A sensor in the tip of a forklift's hollow fork has a 4 mm lead that must reach the heel undamaged, although a support leg with a load roller moves in and out of the fork from below at every lift. Measured from the heel, the roller ends at 778 mm and the sensor's back is at 967 mm. Beside the leg there is a lane along the fork's inner wall: the wall's face is 63 mm from the fork's centre line, and a stiffening rib begins at 53 mm. Design the lead's protection, for 600 forks a year.

A steel tube along the wall is the simplest guard, and stock tube needs only a saw and a countersink for its ends. The lane is 10 mm wide. A tube of 8 mm outside diameter fits against the wall and leaves 2 mm to the rib. With a 1 mm wall its bore is 6 mm, enough to pull a 4 mm lead through. A plain saw cut would leave the bore a sharp edge at both ends, which would cut into the lead as it is pulled in and where it bends away. Both mouths of the bore therefore have a 0.5 mm chamfer, which takes half the wall, and are left free of burrs.

It is 910 mm long and starts at the heel. That takes it 132 mm past the load roller, so no moving part can reach the lead, and it ends 57 mm before the sensor, where the lead needs room to bend across to the middle of the fork.

S235 can be welded straight to the fork, so the tube needs no clips that could work loose. A plastic tube would need them, and the leg would catch whatever came down.

CAD program (build123d, mm):

```python
"""Fork conduit. Leads a tip sensor's cable past the leg and the load roller."""

import math
from build123d import *

CONDUIT = (8, 1, 910)
MOUTH = 0.5  # chamfer at both ends of the bore, free of burrs, to spare the lead


def shape(points):
    """A closed outline in the sketch; a third number rounds that corner."""
    area = sum(a[0] * b[1] - b[0] * a[1] for a, b in zip(points, [*points[1:], points[0]]))
    face = Face(Wire.make_polygon([p[:2] for p in (points if area > 0 else points[::-1])]))
    for x, y, *r in points:
        if r:
            face = face.fillet_2d(r[0], [face.vertices().sort_by_distance((x, y, 0))[0]])
    return face


def chamfered(points):
    """A turned profile (r, z); a third number breaks that corner."""
    out = []
    for before, p, after in zip([points[-1], *points], points, [*points[1:], points[0]]):
        if len(p) == 2:
            out.append(p)
            continue
        for q in (before, after):
            f = p[2] / math.dist(p[:2], q[:2])
            out.append((p[0] + (q[0] - p[0]) * f, p[1] + (q[1] - p[1]) * f))
    return out


def turn(profile, mode=Mode.ADD):
    """Revolves a profile (r, z) about Z."""
    with BuildSketch(Plane.XZ) as section:
        add(shape(chamfered(profile)))
    revolve(section.sketch, Axis.Z, mode=mode)


def turned(profile):
    with BuildPart() as piece:
        turn(profile)
    return piece.part


d, wall, length = CONDUIT

result = turned([(d / 2 - wall, 0, MOUTH), (d / 2, 0), (d / 2, length), (d / 2 - wall, length, MOUTH)])
```
